This part turns a disposable stopcock on a blood processor's deck, linking it to a gear motor below. Heights are from the gearbox's mounting face. The 6 mm motor shaft ends at 16 and has a flat, 2.5 mm from its axis, from 4 upward; the gearbox's boss ends at 2. A bush of 9.04 mm bore guides the part from 14.5 to 22.5, and spills must not pass there. The stopcock's T-shaped rib enters from above, down to 25, and fits slots 2.5 mm wide; it may engage one way only. A Hall switch beside the shaft must detect one home position at 10.5. Below 14, nothing may be more than 14 mm across. Torque is 0.6 N m, with peaks of 1.2, and 900 are needed a year.

Blood and disinfectant rule out plain steel, so the pin is turned from stainless 303, which also lets a magnet's field through. Its 8.94 mm upper part runs in the bush with 0.1 mm of play. A groove 2 mm wide, between 19 and 21, holds an O-ring inside the bush against spills.

A 13 mm hub gives the cross hole for an M3 set screw enough wall to press on the shaft's flat. Opposite it, a blind hole 3.1 mm across takes the home magnet at the switch's height. The 6 mm shaft bore stops below the O-ring groove, so liquid has no way through.

The top ends at 29, with a T-shaped slot 4 mm deep that accepts the rib in one position. The groove's 6.6 mm core is the thinnest solid section: 16 × 1,200 / (π × 6.6³) = 21 MPa at peak torque.

The part in CadQuery (millimetres):

```python
"""Drive pin. The gearbox's mounting face lies at z = 292."""

import math
import cadquery as cq

PIN_D = 9
PIN_TOP = 321
PIN_Z, PIN_HUB, PIN_SET, PIN_SLOT = 295, 13, 300.5, (2.5, 4)
HOME_Z = 302.5
HOME_MAGNET = (3, 2)


def tan(angle):
    return math.tan(math.radians(angle))


def blind(d, depth):
    """A blind hole that ends in the drill's point: it opens at the origin and runs up z."""
    profile = [(0, 0), (d / 2, 0), (d / 2, depth), (0, depth + d / 2 * tan(20))]
    return cq.Workplane("XZ").polyline(profile).close().revolve(360, (0, 0), (0, 1))


PIN_GROOVE = (6.6, 311, 313)
MAGNET_HOLE = (HOME_MAGNET[0] + 0.1, HOME_MAGNET[1] + 0.2)
PIN_PROFILE = [
    (0, PIN_TOP),
    (PIN_D / 2 - 0.6, PIN_TOP),
    (PIN_D / 2 - 0.03, PIN_TOP - 1),
    (PIN_D / 2 - 0.03, 305.5),
    (PIN_HUB / 2 - 0.4, 305.5),
    (PIN_HUB / 2, 305.1),
    (PIN_HUB / 2, PIN_Z),
    (0, PIN_Z),
]


def make_drive_pin():
    w, depth = PIN_SLOT
    pin = cq.Workplane("XZ").polyline(PIN_PROFILE).close().revolve(360, (0, 0), (0, 1))

    groove = (
        cq.Workplane("XY", origin=(0, 0, PIN_GROOVE[1]))
        .circle(5)
        .circle(PIN_GROOVE[0] / 2)
        .extrude(PIN_GROOVE[2] - PIN_GROOVE[1])
    )
    pin = pin.cut(groove)
    pin = pin.cut(blind(6, 14).translate((0, 0, PIN_Z)))

    # a T takes the rib in the stopcock's plug one way only
    slot = cq.Workplane("XY", origin=(0, 0, PIN_TOP - depth))
    pin = pin.cut(slot.rect(w, 12).extrude(depth))
    pin = pin.cut(slot.center(-3, 0).rect(6, w).extrude(depth))

    set_screw = cq.Workplane("YZ", origin=(0, 0, PIN_SET)).circle(3 / 2).extrude(PIN_HUB / 2)
    pin = pin.cut(set_screw)

    # its magnet marks home
    magnet = blind(*MAGNET_HOLE).rotate((0, 0, 0), (0, 1, 0), 90).translate((-PIN_HUB / 2, 0, HOME_Z))
    return pin.cut(magnet)


result = make_drive_pin()
```
